On the vertical axis of our vacuum stage an M6 x 1 stainless screw raises a carriage. This part joins the two. The carriage's flat front face is parallel to the screw and nominally 8.5 mm behind its axis. It has four M3 threads, 19 mm apart across and 7.6 mm apart in height. The 8.5 mm varies slightly from stage to stage, and the screw must not be bent by it.

The load is 126 N upward thrust in use, 800 N in a stall. At the bottom of travel the part comes down beside a motor whose side is 7.7 mm in front of the screw's axis, and stops above lock nuts whose top is then 10.9 mm below the middle of the four threads. The thread runs with a dry film and a little vacuum grease. 60 are made a year.

The screw runs parallel to the face it drives, so a turned flange would need a bracket. One milled piece of phosphor bronze does both jobs: a boss 11 mm wide around the thread, and behind it a flange 29 mm wide and 5.5 thick against the carriage.

The back is milled 0.2 mm full and ground to suit at assembly, until the nut lies on the screw's own line. The thread is lapped to its screw.

It is 15 mm tall. That gives 15 turns of about 8.9 mm² each, so 126 N makes 0.94 MPa, and it ends 3.4 mm above the lock nuts. The boss reaches 5.5 mm forward, 2.2 mm clear of the motor.

Thrust acts 8.5 mm in front of the carriage and tries to tip the nut. The pair of screws farther from the tipping edge takes about 43 N each. All four heads are sunk 3 mm into the flange.

The model, in CadQuery:

```python
"""Lift nut."""

import cadquery as cq

CLEARANCE = {2.5: 2.9, 3: 3.4, 4: 4.5}
COUNTERBORE = {2.5: 5, 3: 6, 4: 7.5}
SCREW_D = 6
LIFT_FACE_Y = 8.5
LIFT_NUT_H = 15
LIFT_NUT_W = 29
LIFT_NUT_FLANGE = 5.5
LIFT_NUT_BOSS = 11
LIFT_NUT_SCREW = (9.5, 3.8)


def mirrored(points):
    """An outline from its half on the +x side."""
    return [*points, *[(-x, y) for x, y in reversed(points)]]


LIFT_NUT_FRONT = LIFT_FACE_Y - LIFT_NUT_FLANGE

half, boss = LIFT_NUT_W / 2, LIFT_NUT_BOSS / 2
nut = (
    cq.Workplane("XY")
    .polyline(mirrored([(boss, -boss), (boss, LIFT_NUT_FRONT), (half, LIFT_NUT_FRONT), (half, LIFT_FACE_Y)]))
    .close()
    .extrude(LIFT_NUT_H / 2, both=True)
    .edges("|Z and <Y")
    .chamfer(0.8)
    .faces("<X or >X")
    .edges("|Z and <Y")
    .chamfer(0.8)
)

# lead screw
nut = nut.faces(">Z").workplane(origin=(0, 0, 0)).hole(SCREW_D)

# flange screws
nut = (
    nut.copyWorkplane(cq.Workplane("XZ", origin=(0, LIFT_NUT_FRONT, 0)))
    .rarray(2 * LIFT_NUT_SCREW[0], 2 * LIFT_NUT_SCREW[1], 2, 2)
    .cboreHole(CLEARANCE[3], COUNTERBORE[3], 3)
)

result = nut
```
